This plate carries the vacuum vessel of a laboratory furnace. The vessel hangs through it by a collar and must lift straight out.

Datum: vessel axis; x right, y back.
- Below: two beams, 20 mm square, along y = ±184. Plate and beams come off the frame as one, by screws at x = ±215 in the beams, whose heads must stay free.
- Vessel: 216 mm across. Its collar, 280 mm across, rests on the plate with only the 1.2 mm cabinet top between.
- Four M8 clamp bolts, 150 mm from the axis at front, back, left and right, enter weld nuts under the plate. The nuts' pilots are 10.5 mm across.
- Load: vessel 22, lid 11, loaded rack 12, heat shield 1, pump 4 kg; together 50 × 9.81 = 490 N.
- An M4 earth stud.
- 60 a year.

The vessel's hole takes away most of the plate's middle, so the bending strength lies in the strips left beside it. The plate is 330 mm wide and the hole 220 mm, which leaves 55 mm on each side, less a 10.7 mm nut hole: 89 mm in all. I take half the load on each beam and the collar's load about 80 mm from the middle. At 4 mm thickness that gives 245 × (174 - 80) / (89 × 4² / 6) = 97 MPa. S235 allows this; at 3 mm it would be 173 MPa.

The hole leaves 2 mm round the vessel, which guides it as it is lowered, and gives the collar a seat 30 mm wide.

Front to back the plate measures 378 mm. Its edges stop 5 mm short of the beams' outer faces, which leaves a ledge for the weld. The corners are cut off by 80 mm and save 0.4 kg.

It is laser-cut, welded to the beams and powder-coated with them, threads and earth point masked.

The part in FreeCAD (millimetres):

```python
"""Top plate. Carries the vessel's collar through the cabinet top; the clamp bolts' nuts are welded under it."""

import FreeCAD as App
import Part
from FreeCAD import Vector

TUBE = 20
POST_Y = 184
TOP_PLATE_T, TOP_PLATE_W, NECK_HOLE = 4, 330, 220
WELD_NUT_PILOT = 10.5
WELD_PLAY = 0.2
DOG_CIRCLE_R = 150
FRAME_BOND = (-70, 150)

x = TOP_PLATE_W / 2
y = POST_Y + TUBE / 4
c = 80
outline = Part.makePolygon([
    Vector(x, -y + c, 0),
    Vector(x, y - c, 0),
    Vector(x - c, y, 0),
    Vector(-x + c, y, 0),
    Vector(-x, y - c, 0),
    Vector(-x, -y + c, 0),
    Vector(-x + c, -y, 0),
    Vector(x - c, -y, 0),
    Vector(x, -y + c, 0),
])
plate = Part.Face(outline).extrude(Vector(0, 0, TOP_PLATE_T))


def hole(radius, px, py):
    return Part.makeCylinder(radius, TOP_PLATE_T + 2, Vector(px, py, -1))


holes = [hole(NECK_HOLE / 2, 0, 0)]
for px, py in ((1, 0), (0, 1), (-1, 0), (0, -1)):
    holes.append(hole((WELD_NUT_PILOT + WELD_PLAY) / 2, DOG_CIRCLE_R * px, DOG_CIRCLE_R * py))
holes.append(hole(4 / 2, *FRAME_BOND))

result = plate.cut(holes)
Part.show(result)
```
